- Job: moves pool water up through a cleaning robot, 15 m³/h at 0.05 bar.
- Datum: the shoulder of a vertical motor shaft, which is the upper end of a cone 3.5 mm high from 8 mm to 6 mm across, and no square seat; heights run upward.
- Shaft above the shoulder: 6 mm across and 14 mm long, with a flat 2.2 mm from its axis. An M3 thread in its end takes the fixing screw.
- Duct round it: radius 37 mm at this height, narrowing to 36.5 mm at its upper mouth. The part must come out that way for service.
- Free height: from 5 mm below the datum to 40 mm above it.
- Motor: 2,800 rpm, 0.27 N m, anticlockwise seen from above.
- Fine sand and bits of leaf pass through; hair may too.
- Chlorinated or salt water to 35 °C.
- One per robot: 60,000 a year.

Much flow at half a metre of head calls for an axial wheel. The tips run at 35.5 mm radius, which leaves 1.5 mm to the duct and 1 mm at its mouth on the way out.

Three blades each sweep 100 degrees and rise by 11 mm, steeper toward the trailing edge. That is 40 mm a turn, or 1.85 m/s at 2,800 rpm. The flow needs 1.1 m/s through the ring between hub and tips, so there is room for slip. Seen from above the blades leave gaps of 20 degrees: debris passes, and a mould of two halves can open without slides.

The pressure puts about 6 N on each blade, some 18 mm out from the hub, and the motor's torque adds almost 4 N sideways. Measured upright, the blades taper from 2.8 mm at the hub to 1.6 mm at the tip. At the hub they climb at 45 degrees, so the wall there is 2 mm thick and 15.6 mm long. Both loads bend it, and the stress at the root is some 12 MPa. Glass-filled PP keeps them stiff.

A bore with a flat takes the torque, and the screw pulls a 3 mm roof onto the shaft's end.

CAD program (CadQuery, mm):

```python
"""Impeller."""

import math
import cadquery as cq

DRAFT = 0.6  # degrees, the least on hub and bore; the blades' edges and the screw hole are straight
SLOPE = math.tan(math.radians(DRAFT))
IMPELLER_BORE = 6
IMPELLER_FLAT = 2.2
IMPELLER_H = 17
IMPELLER_R = 35.5
HUB_R = 6.3
BLADES = 3
BLADE_SWEEP = 100
BLADE_RISE = 11


def turned(profile):
    """Revolves a profile of (radius, height) about z."""
    return cq.Workplane("XZ").polyline(profile).close().revolve(360, (0, 0), (0, 1))


def hole(d, mouth, bottom, lead=0.4):
    """A straight hole with a lead-in at its mouth."""
    way = math.copysign(1, bottom - mouth)
    return turned([(0, mouth), (d / 2 + lead, mouth), (d / 2, mouth + way * lead), (d / 2, bottom), (0, bottom)])


def blade_z(turn):
    """Height of the middle of a blade, so many degrees from its leading edge; it steepens toward the trailing edge."""
    t = turn / BLADE_SWEEP
    return 3 + BLADE_RISE * t * (0.8 + 0.2 * t)


def flat_bore(d, flat):
    y = math.sqrt((d / 2) ** 2 - flat**2)
    return cq.Workplane("XY").moveTo(flat, -y).lineTo(flat, y).threePointArc((-d / 2, 0), (flat, -y)).close()


def make_impeller():
    """Three axial blades; it turns anticlockwise seen from above, and pushes the water up."""
    sections = []
    for k in range(7):
        turn = BLADE_SWEEP * k / 6
        z, tip = blade_z(turn), IMPELLER_R - (2.5 if k == 0 else 0)
        profile = [(5, 0), (HUB_R + 0.1, 0), (HUB_R + 0.1 + 1.5 * z * SLOPE, z - 1.4), (tip, z - 0.8), (tip, z + 0.8), (5, z + 1.4)]
        section = cq.Wire.makePolygon([cq.Vector(r, 0, h) for r, h in profile], close=True)
        sections.append(section.rotate(cq.Vector(0, 0, 0), cq.Vector(0, 0, 1), -turn))
    blade = cq.Workplane(obj=cq.Solid.makeLoft(sections))

    part = turned([(0, 0), (HUB_R, 0), (HUB_R - 0.3, IMPELLER_H - 0.8), (HUB_R - 1.1, IMPELLER_H), (0, IMPELLER_H)])
    for k in range(BLADES):
        part = part.union(blade.rotate((0, 0, 0), (0, 0, 1), 360 / BLADES * k))
    part = part.cut(flat_bore(IMPELLER_BORE + 0.32, IMPELLER_FLAT + 0.16).extrude(IMPELLER_H - 3, taper=DRAFT))
    return part.cut(hole(3.4, IMPELLER_H, IMPELLER_H - 3.2, lead=0.2))


result = make_impeller()
```
